The tail of our walking dinosaur kit is fixed. Pupils slide it in from behind, and it must then stay put without screws or glue, even when they pick the toy up by it.

Distances are from the motor shaft, x rearward, z up. The motor ends at x = 53. The upper deck's underside is at z = 11.4; it has a slit 2.75 wide, open at its rear edge (x = 85) and ending at x = 74.5. The lower deck, 2.5 thick with its middle at z = -12.65, has one from x = 73 to 65. Crush nibs narrow both slits to 2.42. A post crosses the body at (65, 0). It is a cross of two 2.5 mm sheets, one upright and one level, each 12 mm wide, and it is pushed in sideways after the tail.

The shaft runs about 54 mm above the floor, and the tail must stay well clear of it. End it before x = 240. One per kit, 20,000 kits a year.

The post goes in last, so it can be the lock. The tail's front is a fork with a 13 mm notch astride the post. Two claws reach 1.5 mm into the notch and leave 10 mm between them. With no post there yet, the tail goes in with a light push: the crush nibs in the slits stand 2.42 mm apart, 0.08 mm less than the 2.5 mm sheet. Once the 12 mm upright of the post is in place, it stands behind the claws with 1 mm of overlap at each, and the tail can't be drawn out.

The decks' slits keep it upright. At the lower deck the tail has a slit of its own from x = 56 to 65, so the two sheets halve into each other. At the upper deck the edge runs underneath to x = 74.5 and then rises through the slit.

It is 2.5 mm plywood, laser-cut and painted. The outline tapers to a tip at x = 213.5 and its lowest point is 25.5 mm below the shaft, which leaves more than 20 mm to the floor when standing.

The model, in CadQuery:

```python
"""Tail, drawn flat: x runs rearward from the motor shaft, y is z on the toy, and the sheet lies from z = 0 to T."""

import cadquery as cq

T = 2.5  # plywood, 2.3 to 2.7 as bought
GRIP = 0.08  # the nibs of a slit stand so much closer together than the sheet's nominal thickness
SLIP = 0.25  # every slit is so much wider than the sheet, and the claws stand so far from the post's upright
NIB_R, NIB_IN = 0.5, 1  # crush nibs steady the sheet in a pushed slot and give way to a thick one
RUN = 0.5  # play of a bearing of wood on wood
MOTOR_PLAY = 0.3  # of the motor between the decks
LEAD_IN = 0.4  # chamfer on tabs, steps and the mouths of slits
HIP = (65, 0)  # rear post
MOTOR_H = 22.5
BAY_Z = (MOTOR_H + MOTOR_PLAY) / 2
DECK_Z = BAY_Z + T / 2  # middle of each deck above and below the shaft
UPPER_TAIL_SLIT = 74.5
LOWER_TAIL_SLIT = 65
POST_MIDDLE = 12
TAIL_FRONT, TAIL_TOP, TAIL_BOTTOM = 56, 15.5, -18  # the root, between the side plates
TAIL_NOTCH = POST_MIDDLE + 2 * RUN
CLAW_L, CLAW_H = 4, 1.5  # two claws in the notch reach round the rear post, which locks the tail in
TAIL_OUTLINE = [
    (86, TAIL_TOP), (112, 3), (130, -4), (150, -10), (169, -15), (188, -17.5), (202, -18), (208, -19), (213.2, -21.2),
    (213.5, -22), (212.5, -22.3), (206, -21.5), (197, -21), (188, -22), (176, -24), (157, -25.5), (134, -24.5), (106, -21), (80, TAIL_BOTTOM),
]


def cut_slit(body, mouth, end, y=0):
    """A slit along x for the sheet, flared at its mouth, with nibs near both ends."""
    half = (T + SLIP) / 2
    throat = mouth + LEAD_IN
    edge = [(mouth, half + LEAD_IN), (throat, half), (end, half)]
    corners = [(x, y + side) for x, side in edge] + [(x, y - side) for x, side in edge[::-1]]
    slit = cq.Workplane("XY").polyline(corners).close().extrude(T)
    nibs = (
        cq.Workplane("XY")
        .pushPoints([
            (x, y + side * ((T - GRIP) / 2 + NIB_R))
            for x in (throat + NIB_IN, end - NIB_IN)
            for side in (-1, 1)
        ])
        .circle(NIB_R)
        .extrude(T)
    )
    return body.cut(slit).union(nibs)


tail = (
    cq.Workplane("XY")
    .moveTo(TAIL_FRONT, TAIL_BOTTOM)
    .lineTo(TAIL_FRONT, BAY_Z - LEAD_IN)
    .lineTo(TAIL_FRONT + LEAD_IN, BAY_Z)
    .lineTo(UPPER_TAIL_SLIT, BAY_Z)
    .lineTo(UPPER_TAIL_SLIT, TAIL_TOP)
    .lineTo(*TAIL_OUTLINE[0])
    .spline(TAIL_OUTLINE[1:], includeCurrent=True)
    .close()
    .extrude(T)
)

notch = (  # astride the rear post
    cq.Workplane("XY")
    .center(TAIL_FRONT, 0)
    .slot2D(2 * (HIP[0] - TAIL_FRONT) + TAIL_NOTCH, TAIL_NOTCH)
    .extrude(T)
)
claws = (
    cq.Workplane("XY")
    .pushPoints([(HIP[0] - T / 2 - SLIP - CLAW_L / 2, side * TAIL_NOTCH / 2) for side in (-1, 1)])
    .rect(CLAW_L, 2 * CLAW_H)
    .extrude(T)
)
tail = tail.cut(notch).union(claws)
tail = cut_slit(tail, TAIL_FRONT, LOWER_TAIL_SLIT, -DECK_Z)

result = tail
```
